The bracket holds the fixed end of a cable drag chain on the side of a machine column. The other end rides with the spindle head, 762 mm up and down at 15 m/min.

- Datum: the chain's vertical centre line, in the plane on which its end fitting sits. x is up, y is away from the column, z is toward the rear.
- Column side: a flat vertical face at y = -66, with two M8 threads at x = -40 and x = 5, both at z = -45.
- End fitting: its foot covers x = -55 to 20 and y = -62 to 62. It takes two M6 screws at x = -15, y = ±24, put in from the rear.
- Load: chain, cables and hoses, taken as 200 N along x with jerks, and 100 N along z from sway.
- Surroundings: oil mist.
- Needed: 40 a year.

The chain stands 66 mm off the column, and its foot lies square to the column's face. One right-angle bend joins the two planes, so the anchor is an angle of laser-cut S235, powder coated.

- **Legs:** 128 mm wide under the fitting and 65 mm along the column. Both are 75 mm long, like the foot. The bend's outer radius of 12 mm leaves the 8 mm of the foot nearest the column unsupported; the rest, with both screws, sits on the flat.
- **Thickness:** 6 mm. The 200 N pull acts in the plane of the wide leg, where the plate is 75 mm deep and hardly stressed. Sway is the weak direction: 100 N x 60 mm on a section modulus of 75 x 6² / 6 = 450 mm³ gives 13 N/mm².
- **Threads:** the M6 holes are tapped in the plate, which gives six turns of thread and saves loose nuts in a narrow place.
- **Column holes:** 9 mm clearance for the M8 screws.

The model, in CadQuery:

```python
"""Chain anchor."""

import cadquery as cq

CLEARANCE = {8: 9}
HEAD_CHAIN_WIDE = 116
CHAIN_END_XS = (-55, 20)
CHAIN_CHEEK = 4
CHAIN_PLATE_T = 6
HEAD_CHAIN_X = 466
COLUMN_HALF = 400

root = COLUMN_HALF - HEAD_CHAIN_X
tip = HEAD_CHAIN_WIDE / 2 + CHAIN_CHEEK
inside = (sum(CHAIN_END_XS) / 2, root + CHAIN_PLATE_T, -CHAIN_PLATE_T)

# Bent sheet
anchor = (
    cq.Workplane("YZ", origin=(CHAIN_END_XS[0], 0, 0))
    .polyline([
        (root, -65),
        (root, 0),
        (tip, 0),
        (tip, -CHAIN_PLATE_T),
        (root + CHAIN_PLATE_T, -CHAIN_PLATE_T),
        (root + CHAIN_PLATE_T, -65),
    ])
    .close()
    .extrude(CHAIN_END_XS[1] - CHAIN_END_XS[0])
    .edges("|X and <Y and >Z")
    .fillet(2 * CHAIN_PLATE_T)
    .edges("|X")
    .edges(cq.selectors.NearestToPointSelector(inside))
    .fillet(CHAIN_PLATE_T)
)

# Clearance holes for the M8 screws to the column
column_holes = (
    cq.Workplane("XZ", origin=(0, root + CHAIN_PLATE_T, 0))
    .pushPoints([(-40, -45), (5, -45)])
    .circle(CLEARANCE[8] / 2)
    .extrude(CHAIN_PLATE_T)
)

# M6 threads for the chain's end
chain_holes = (
    cq.Workplane("XY")
    .pushPoints([(-15, -24), (-15, 24)])
    .circle(6 / 2)
    .extrude(-CHAIN_PLATE_T)
)

result = anchor.cut(column_holes).cut(chain_holes)
```
